- Holds a grill's fuel door shut from behind the front panel, and releases it on a quarter turn anticlockwise, seen from outside.
- Datum: the handle's axis and the panel's back face. The top edge of the door opening is 16 mm above the axis; the other edges are at least 100 mm away.
- Handle rod: 8 mm, with a 3 mm cross hole 3.5 mm behind the datum face, for a 3 × 16 mm spring pin.
- A spring pulls this part forward against the panel with 50 N. Released, it moves 0.9 mm forward of the datum face, and must climb back as it is turned shut.
- A fixed pin, 6 mm across, 11 mm to the right and 5.5 mm above the axis, must stop it in both positions.
- Close to a charcoal fire, outdoors.
- 20,000 a year.

One small solid piece needs a nose, two stop faces and ramps, which suits pressing and sintering. Sintered stainless steel stands the heat and needs no coating on its rubbing face.

The nose reaches 28 mm from the axis, 12 mm past the edge of the opening. Turned sideways, the 16 mm wide body rises only 8 mm and passes through freely. Bevels on both sides of the nose drop 1.5 mm. The released cam sits 0.9 mm forward, so its leading edge still enters 0.6 mm behind the panel and rides up.

The nose's flank lies 8 mm from the axis and meets the pin when shut. A 6 mm wide tail, 15 mm long, is set to one side so that it meets the same pin after 90°.

The body is 7 mm thick, which leaves 2 mm on each side of the 3 mm cross hole. That hole lies across the pressing direction, so it is drilled afterwards. The bore is 8.1 mm.

The model, in CadQuery:

```python
"""Latch cam. The bevels of its nose ride up behind the front panel, and the spring holds z = 0 against it"""

import cadquery as cq

PIN_D = 6
SPRING_PIN = 3
ROD_D = 8
CAM_T = 7
CAM_D = 16
CAM_R = 28
CAM_TAIL = (6, 15)
CAM_BORE = ROD_D + 0.1
STOP_AT = ((CAM_D + PIN_D) / 2, 5.5)

drilled = True

width, reach = CAM_TAIL
tail = (
    cq.Workplane("XY")
    .center(STOP_AT[1] - PIN_D / 2 - width / 2, -reach / 2)
    .rect(width, reach)
    .extrude(-CAM_T)
    .edges("|Z")
    .fillet(2)
)
bevel = (
    cq.Workplane("XZ", origin=(0, CAM_D / 2, 0))
    .polyline([(-3, 0), (-7, -1.5), (-CAM_D, -1.5), (-CAM_D, 0)])
    .close()
    .extrude(-CAM_R)
)
cam = (
    cq.Workplane("XY")
    .center(0, (CAM_R - CAM_D / 2) / 2)
    .slot2D(CAM_R + CAM_D / 2, CAM_D, 90)
    .extrude(-CAM_T)
    .union(tail)
    .cut(bevel)
    .cut(bevel.mirror("YZ"))
    .cut(cq.Workplane("XY").circle(CAM_BORE / 2).extrude(-CAM_T))
)
if drilled:
    cam = cam.cut(
        cq.Workplane("YZ", origin=(0, 0, -CAM_T / 2))
        .circle(SPRING_PIN / 2)
        .extrude(CAM_D, both=True)
    )

result = cam
```
